Job: hold a low-profile PCIe card flat above a motherboard, together with the upright riser board it plugs into. 3,000 a year.

Measure u leftward from the face on which the card bracket's bent tab rests, y forward from the inner face of the server's port wall, z from the chassis underside.

- The port wall ends at z 62 and has a 3.2 mm hole at u 16.5, z 56.5. Behind it, a switch reaches to u 11 and a network jack begins at u 21.5.
- The card's bracket stands at y 1, is 18.4 mm high and centred on z 72.7. Ports and vents lie between u 15 and 65 and between z 66.9 and 79, with the ports' middles at z 73.8. Its 10.2 mm high tip runs from u 70 to 79.2.
- The tab's M3 screw is at y −5.5, z 67.5.
- The riser's back is at u 73.1, with 3.2 mm holes at y 36 and 144, z 69. Its foot stands in a motherboard socket.

Stay within u −1.5 to 80 and below z 86; the tip of the next card's bracket reaches u −1.8. Network plugs are pulled out with about 20 N.

Card and riser must keep their places to each other, so one piece holds both. It is a 21.8 mm high strip of 1 mm galvanised steel, punched and folded twice.

The long arm runs 150 mm forward behind the riser. Two 4.2 mm holes in it take clinched 4 mm standoffs. The cross plate has a 53.5 × 13 mm window for the ports, and a notch round the corner lets the bracket's tip through. The short end turns back 12 mm and has an extruded, tapped M3 collar for the card's screw.

An 8 mm wide tongue reaches down behind the port wall, with another tapped collar. One screw is enough there, because the riser's foot is held in its socket. A 20 N pull on a plug tips the frame over the wall's top edge, which puts about 20 × 11.8 / 5.5 = 43 N on the screw, little for an M3 thread.

CAD program (FreeCAD, mm):

```python
"""Left card frame. x runs rightward from the server's middle, so x = -5.5 - u; y and z are the brief's."""

import FreeCAD as App
import Part
from FreeCAD import Vector

T, R = 1, 1  # thickness, inside radius
M3 = 3
COLLAR_H = 1.1
STANDOFF_D = 4.2
BOARD_T = 1.6
PORT_TOP = 62
LP_TAB = (-5.5, 75.5)
LP_SCREW_X = (-22, 17)
LP_Z = 72.7
LP_RISER = -71.5 - BOARD_T
LP_RISER_Y = (30, 150)
LP_HOLES = [(36, 69), (144, 69)]


def block(x0, x1, y0, y1, z0, z1):
    return Part.makeBox(x1 - x0, y1 - y0, z1 - z0, Vector(x0, y0, z0))


def corners(body, *points):
    """The edges whose middles are at the points."""
    return [e for e in body.Edges if any((e.CenterOfMass - Vector(*p)).Length < 1e-4 for p in points)]


def collar(body, seat, inward):
    """An extruded collar, tapped M3, behind the sheet whose face is at the seat."""
    rim = Part.makeCylinder((M3 + T) / 2, COLLAR_H, seat + inward * T, inward)
    bore = Part.makeCylinder(M3 / 2, T + COLLAR_H, seat, inward)
    return body.fuse(rim).cut(bore)


k = 0

tab, arm, z0, z1 = LP_TAB[k], LP_TAB[k] + LP_RISER - 4, PORT_TOP + 0.2, 84
mid = (z0 + z1) / 2

# folded sheet
outline = [
    (arm, LP_RISER_Y[1]), (arm, 0), (tab - T, 0), (tab - T, -12),
    (tab, -12), (tab, T), (arm + T, T), (arm + T, LP_RISER_Y[1]),
]
profile = Part.makePolygon([Vector(x, y, z0) for x, y in outline + outline[:1]])
frame = Part.Face(profile).extrude(Vector(0, 0, z1 - z0))
frame = frame.makeFillet(R, corners(frame, (arm + T, T, mid), (tab - T, 0, mid)))
frame = frame.makeFillet(R + T, corners(frame, (arm, 0, mid), (tab, T, mid)))

frame = frame.fuse(block(LP_SCREW_X[k] - 4, LP_SCREW_X[k] + 4, 0, T, 52.5, z0))
frame = frame.cut(block(tab - 67, tab - 13.5, 0, T, LP_Z - 6.5, LP_Z + 6.5))
frame = frame.cut(block(arm, tab - 70.5, 0, 4.5, LP_Z - 6.5, LP_Z + 6.5))  # takes the bracket's tip

frame = collar(frame, Vector(LP_SCREW_X[k], 0, 56.5), Vector(0, 1, 0))
frame = collar(frame, Vector(tab, -5.5, 67.5), Vector(-1, 0, 0))

# riser standoff holes
for y, z in LP_HOLES:
    frame = frame.cut(Part.makeCylinder(STANDOFF_D / 2, T, Vector(arm, y, z), Vector(1, 0, 0)))

result = frame.removeSplitter()
Part.show(result)
```
